This part hangs under the turning frame of a palletizing robot and ends its swing by pushing a sliding stop on the base.

- Datum: the frame's flat underside, with the swivel axis as centre; depths run downward, angles from the part's middle.
- The frame has M12 threads at radius 306 mm, at ±15° and ±24°, and two fixed hardened 16 mm pins at ±7°, standing out 16 mm.
- The stop's bar is 40 mm wide, at radii 297 to 317. It takes the push 115 mm deep and lower, and slides 65 mm either way.
- The swing must end 0.5 to 2° past half a turn, both ways.
- Stay above depth 131 and within radii 275 to 345.
- A switch's face at radius 342, depth 112, must stay clear of the part and sense it within 8 mm.
- An 8 mm gauge pin passes radially at depth 112.
- Push: 34 kN often, 135 kN once in a crash. It must be replaceable.
- 600 a year.

The push acts about 120 mm below the seat, so the part is a T: a long foot along the arc, and a tongue down to 126 mm.

The tongue is 80 mm wide. With the bar 65 mm off centre, they meet when the tongue is 65 − 20 − 40 = 5 mm past the middle, or 0.9° of overrun. At its root it is about 84 × 46 mm. In a crash, 135 kN × 68 mm / 54,000 mm³ = 170 MPa, which ductile iron bears. An 18 mm radius eases the corner.

The foot is 296 mm long and 52 thick, so its outer screws stand 249 mm apart against tipping. The pins carry the push: 135 kN / (2 × 16 × 16) = 264 MPa. Their holes are reamed to 16.05, so the spacing's scatter fits and the dog comes off.

Sand casting gives the curved T in one piece with 1.5° of draft. Only the seat, screw spots and holes are machined. One reamed 8 mm hole takes the gauge pin.

CAD program (build123d, mm):

```python
"""Swivel dog, drawn upside down: its seat lies on z = 0 and z is the depth below it; the swivel axis is x = y = 0, and x runs out through the part's middle."""

import math
from functools import cache
from typing import NamedTuple
from build123d import *

class Holes(NamedTuple):
    """Drilled holes; z of each place points out of the metal. With a thread depth, d is the thread's size."""
    places: list
    d: float
    depth: float
    thread: float = 0
    pitch: float = 0
    reamed: bool = False
    sink: float = 0


class Seat(NamedTuple):
    """A round cut that rises from its floor; free is the diameter that is open already. A fit has a lead-in, unless its rim is a shoulder."""
    floor: Plane
    d: float
    high: float
    free: float = 0
    fit: bool = False
    shoulder: bool = False


class Flat(NamedTuple):
    """An oblong cut that rises from its floor."""
    floor: Plane
    long: float
    wide: float
    high: float
    corner: float = 10


CLEAR = {3: 3.4, 4: 4.5, 5: 5.5, 6: 6.6, 8: 9, 10: 11, 12: 13.5, 16: 17.5, 20: 22}
DRAFT = 1.5
STOCK = 4  # cast on where a face is machined
LEAD_IN = 0.8


def polar(r, angle, about=(0, 0)):
    return about[0] + r * math.cos(math.radians(angle)), about[1] + r * math.sin(math.radians(angle))


def grid(long, wide):
    return [(x * long / 2, y * wide / 2) for x, y in ((-1, -1), (1, -1), (1, 1), (-1, 1))]


def up(z, centre=(0, 0)):
    return Plane((*centre, z), (1, 0, 0), (0, 0, 1))


def down(z, centre=(0, 0)):
    return Plane((*centre, z), (1, 0, 0), (0, 0, -1))


def facing_x(way, origin):
    return Plane(origin, (0, way, 0), (way, 0, 0))


def at(face, points=((0, 0),)):
    return [face.location * Pos(x, y) for x, y in points]


def cleared(face, points, m, through):
    return Holes(at(face, points), CLEAR[m], through + 0.5)


def counterbores(face, points, d, deep):
    return [Seat(Plane(place).offset(-deep), d, deep) for place in at(face, points)]


def large_dowel_holes(places, play=0):
    return Holes(places, LARGE_DOWEL[0] + play, LARGE_DOWEL[1] / 2 + 1, reamed=True)


def zeroing_hole(place, deep, d=12):
    """Each axis has a pair of these. A gauge pin enters both at one angle only, and so gives the encoder its zero."""
    return Holes([place], d, deep, reamed=True)


def radial(r, angle, z):
    return Rot(0, 0, angle) * facing_x(1, (r, 0, z)).location


LARGE_DOWEL = (16, 32)
DOG_RADII = (292, 341)
DOG_LONG = 296
DOG_HIGH = 52
DOG_TONGUE = (80, 126)
DOG_ZERO = 112
DOG_R = 306
DOG_SCREWS, DOG_DOWELS = [polar(DOG_R, a) for a in (-24, -15, 15, 24)], [polar(DOG_R, a) for a in (-7, 7)]
DOG_PLAY = 0.05  # the dog slips onto its dowels, which are pressed into the frame; both are round, as they share the stop's push
DOG_CUTS = [Flat(down(0, (295, 0)), 120, 340, STOCK + 1, 32), *counterbores(up(DOG_HIGH + 1), DOG_SCREWS, 34, 5)]
DOG_HOLES = cleared(up(DOG_HIGH - 4), DOG_SCREWS, 12, DOG_HIGH - 4)
DOG_REAMED = [large_dowel_holes(at(down(0), DOG_DOWELS), DOG_PLAY), zeroing_hole(radial(DOG_RADII[1], 0, DOG_ZERO), 50, 8)]


def outline(corners, radius=0):
    """A polygon through corners (x, y) or (x, y, own radius)."""
    face = Face(Wire.make_polygon([c[:2] for c in corners]))
    for corner in corners:
        if r := corner[2] if len(corner) > 2 else radius:
            face = face.fillet_2d(r, [face.vertices().sort_by_distance((*corner[:2], 0))[0]])
    return face


def oblong(long, wide, centre=(0, 0), radius=8):
    return Pos(centre) * outline(grid(long, wide), radius)


def prism(face, z0, z1):
    return Solid.extrude(Pos(0, 0, z0) * face, (0, 0, z1 - z0))


def drafted(face, z0, z1, edge=0):
    """A prism that narrows by the draft from z0 to z1, with the edge at z1 rounded."""
    face = face if face.normal_at().Z > 0 else -face
    with BuildPart() as body:
        extrude(face, amount=abs(z1 - z0), taper=DRAFT)
        if edge:
            fillet(body.faces().sort_by(lambda end: abs(end.center().Z))[-1].edges(), edge)
    return Pos(0, 0, z0) * (body.solid() if body.solid().center().Z * (z1 - z0) > 0 else body.solid().mirror(Plane.XY))


def spun(corners, about=Plane.XY):
    """Corners (r, z) or (r, z, radius), revolved about the plane's z."""
    return about.location * Solid.revolve(Plane.XZ * outline(corners), 360, Axis.Z)


def hole_shape(holes):
    r = (holes.d - holes.pitch) / 2
    mouth = [(holes.d / 2, 0), (holes.d / 2, -holes.thread), (r, -holes.thread)] if holes.thread else [(r, 0)]
    if holes.sink:
        mouth = [(holes.sink / 2, 0), (r, r - holes.sink / 2)]
    return spun([(0, 0), *mouth, (r, -holes.depth), (0, -holes.depth - 0.6 * r)])


def cut_shape(cut):
    if isinstance(cut, Flat):
        return cut.floor.location * prism(oblong(cut.long, cut.wide, radius=cut.corner), 0, cut.high)
    r = cut.d / 2
    rim = [(r, cut.high - LEAD_IN), (r + LEAD_IN + 0.2, cut.high + 0.2), (0, cut.high + 0.2)] if cut.fit and not cut.shoulder else [(r, cut.high), (0, cut.high)]
    return spun([(0, 0), (r, 0), *rim], cut.floor)


def mill(cuts):
    """Takes faces, seats and pockets out of the piece that is being built."""
    if cuts:
        add([cut_shape(cut) for cut in cuts], mode=Mode.SUBTRACT)


def drill(*patterns):
    """Takes patterns of holes out of the piece that is being built."""
    add([place * shape for holes in patterns for shape in [hole_shape(holes)] for place in holes.places], mode=Mode.SUBTRACT)


@cache
def dog_skin():
    half, (wide, tip) = DOG_LONG / 2, DOG_TONGUE
    root = wide / 2 + (tip - DOG_HIGH) * math.tan(math.radians(DRAFT))
    side = [(half + 10, -10), (half + 10, DOG_HIGH - 36), (half - 12, DOG_HIGH, 6), (root, DOG_HIGH, 18), (wide / 2, tip, 3)]
    with BuildSketch() as plan:
        Circle(DOG_RADII[1])
        Circle(DOG_RADII[0], mode=Mode.SUBTRACT)
        Rectangle(2 * DOG_R, DOG_LONG, align=(Align.MIN, Align.CENTER), mode=Mode.INTERSECT)
        fillet(plan.vertices(), 10)
    with BuildPart() as skin:
        add(drafted(plan.face(), -STOCK, tip + 1))
        add(Plane.YZ.location * prism(outline(side + [(-y, *rest) for y, *rest in side[::-1]]), 0, 2 * DOG_R), mode=Mode.INTERSECT)
    return skin.part


with BuildPart() as dog:
    add(dog_skin())
    mill(DOG_CUTS)
    drill(DOG_HOLES, *DOG_REAMED)

result = dog.part
```
